The cover over a flail mower's belt drive is held off the head's end plate by two of these, 240 a year, and must come off quickly for belt changes. The pulleys reach 68 mm out from the end plate, and the 3 mm cover must clear them with its inner face no more than 80 mm out; one post stands midway between the shafts, where the belts' inner faces are 103 mm apart, and the other 85.6 mm from the rotor's axis, beside a bearing flange of 138 mm diameter. A tree or stump may knock the cover sideways with 1 kN on one post.

A plain round post is enough, and it needs no turning to a direction when it is welded on. It is bright S355 bar, 18 mm in diameter, faced to 72 mm, so the cover clears the pulleys by 4 mm.

A knock of 1 kN at the far end bends the foot with 72 N m, which is 126 MPa. A 12 mm bar would see 424 MPa and stay bent. More than 18 mm isn't needed, and beside the bearing flange this size leaves 7.6 mm for the weld.

The free end has a blind M8 thread, 18 mm deep, so a single bolt from outside holds the cover at each post and no nut can drop among the belts. Both ends have a 0.5 mm chamfer.

The part in CadQuery (millimetres):

```python
"""Guard post."""

from math import radians, tan
import cadquery as cq

PITCH = {3: 0.5, 4: 0.7, 5: 0.8, 6: 1, 8: 1.25, 10: 1.5, 12: 1.75, 14: 2, 16: 2, 20: 2.5}
GUARD_DEPTH = 72
GUARD_POST_D = 18


def tapped_end(d, depth, z, way=-1):
    """The corners of a blind tapped hole in a turned section, from its mouth at z to the drill's point."""
    core, deep = (d - PITCH[d]) / 2, depth + 3 * PITCH[d]
    return [(d / 2, z), (d / 2, z + way * depth), (core, z + way * depth), (core, z + way * deep), (0, z + way * (deep + core * tan(radians(20))))]


hole = (
    cq.Workplane("XZ")
    .polyline([(0, GUARD_DEPTH), *tapped_end(8, 18, GUARD_DEPTH)])
    .close()
    .revolve(360, (0, 0, 0), (0, 1, 0))
)

piece = (
    cq.Workplane("XY")
    .circle(GUARD_POST_D / 2)
    .extrude(GUARD_DEPTH)
    .edges("%CIRCLE")
    .chamfer(0.5)
    .cut(hole)
)

result = piece
```
